- Keeps a fixed cross shaft from wandering out of a pallet truck's load frame. One sits on each end of the shaft.
- Datum: the end face of the 24.97 mm shaft, 24.47 mm across inside its lead-in, with an M10 thread in its centre.
- Behind it lies a loose shim ring, 25 mm inside and 35 mm outside, which must not slip off. There is 0.5 mm of play between them.
- An M10 x 20 cap screw with a 16 mm head holds it. The hole in the shaft is 22 mm deep.
- Load: only the shaft's own drift; the crank's side thrust goes into the frame plates.
- Outward, a 4 mm sensor lead crosses in front of the shaft, 34.8 mm from the end face. Nothing else lies within 50 mm.
- Dusty, dry hall.
- 120 a year.

This is a disc that must be wider than the shim ring. At 38 mm it covers the 35 mm ring all round, and stands out 6.5 mm past the 24.97 mm shaft.

The 11 mm hole is the normal clearance for M10, and leaves a full seat for the 16 mm head. The disc is 4.76 mm thick, so it stays flat when the screw is tightened against the shaft. About 15 mm of the 20 mm screw then remains in the thread, short of the hole's floor. Its 10 mm high head ends 14.8 mm out from the shaft, which leaves 20 mm to the sensor lead.

Since it clamps on the shaft and not on the frame, the 0.5 mm of play is kept however hard the screw is pulled.

Mild steel is enough for this load. The disc is laser-cut, tumbled to take off the burr, and zinc plated.

The model, in FreeCAD:

```python
"""Shaft washer."""

import FreeCAD as App
import Part
from FreeCAD import Vector

T5 = 4.76
CLEAR = {3: 3.4, 4: 4.5, 5: 5.5, 6: 6.6, 8: 9, 10: 11, 12: 13.5}  # ISO 273 clearance holes

d = 38
bore = CLEAR[10]

washer = Part.makeCylinder(d / 2, T5)
washer = washer.cut(Part.makeCylinder(bore / 2, T5 + 2, Vector(0, 0, -1)))

result = washer
Part.show(result)
```
